Under a skateboard truck, a locknut tightens a rubber cone through this part.

- Pin: 9.52 mm.
- Nut: bearing face 13.7 mm across, turned by the rider under load.
- Cone: 17.5 mm across at its foot, with a 2.2 mm rounded edge, widening by about 1.06 mm in diameter for each millimetre of height. Its side must not be cut.
- It works inside an aluminium recess 25.4 mm across at its narrowest, which tilts up to 18° round it and must not touch it. The narrowest place is at the recess's floor, which presses on the cone 9.7 mm above the nut's face. From there each side wall spreads by 0.47 mm for each millimetre down. The tilt is sideways, about a point on the pin's axis 11.2 mm above the nut's face.
- Hard turns press on one side of it, with up to 20 Nm.
- Rain and road grit.
- 50,000 a year.

The cone widens as it rises, so an upright rim would bite into it. I flare the rim to 55° instead. Where its lip begins to round off, it is then 19.6 mm across and the unloaded cone measures 18.8 mm, so it starts about 0.4 mm clear all round.

It doesn't stay clear. In a hard turn the recess's floor tilts by 18°, which squeezes the cone by 12.5 × sin 18° = 3.9 mm at its wide edge, and the rubber bulges against the lip. A sharp trimmed corner there could cut it, so the lip's inner edge has a 0.5 mm radius. Higher up the cone is wider than the rim, so the rubber can reach the lip's outer edge too, and that has the same radius. Both are coined after trimming and left free of burrs.

The recess limits the outside. At 21.8 mm there is at least 1.8 mm a side when the truck is upright. That alone would not allow for the tilt, which brings the top of the rim, taken to its corner before rounding, 10.9 × cos 18° + 8.6 × sin 18° = 13.0 mm out from the recess's axis. But the side wall has spread to 14.3 mm there, so the washer clears by about 1 mm.

Pressed DC01 sheet, 1.2 mm thick and zinc plated, suits such a shallow cup. Its 15.4 mm flat floor carries the whole face of the nut. The 2.4 mm inside bend takes the cone's rounded foot, and the height is trimmed to 2.6 mm. The bore is 9.8 mm, free to slide along the pin as the nut moves.

The model, in CadQuery:

```python
"""Small cup washer."""

import math

import cadquery as cq

WASHER_T, WASHER_BORE, WASHER_BEND, WASHER_RIM = 1.2, 9.8, 2.4, 1.8  # the rim as drawn out, before trimming
WASHER_EDGE = 0.5  # radius on both edges of the trimmed lip, where the squeezed cone bulges over it
SMALL_WASHER = (15.4, 55, 21.8, 2.6)  # its rim flares wider than the cone, so that the edge starts clear of the rubber


def cup_washer(floor_d, angle, d, height):
    outer_bend = WASHER_BEND + WASHER_T

    def bend(radius, degrees, rim=0):
        a = math.radians(degrees)
        return (
            floor_d / 2 + radius * math.sin(a) + rim * math.cos(a),
            outer_bend - radius * math.cos(a) + rim * math.sin(a),
        )

    washer = (
        cq.Workplane("XZ")
        .moveTo(WASHER_BORE / 2, 0)
        .lineTo(floor_d / 2, 0)
        .threePointArc(bend(outer_bend, angle / 2), bend(outer_bend, angle))
        .lineTo(*bend(outer_bend, angle, WASHER_RIM))
        .lineTo(*bend(WASHER_BEND, angle, WASHER_RIM))
        .lineTo(*bend(WASHER_BEND, angle))
        .threePointArc(bend(WASHER_BEND, angle / 2), (floor_d / 2, WASHER_T))
        .lineTo(WASHER_BORE / 2, WASHER_T)
        .close()
        .revolve(360, (0, 0, 0), (0, 1, 0))
    )
    washer = washer.intersect(cq.Workplane("XY").circle(d / 2).extrude(height))
    return washer.faces(">Z").edges().fillet(WASHER_EDGE)


result = cup_washer(*SMALL_WASHER)
```
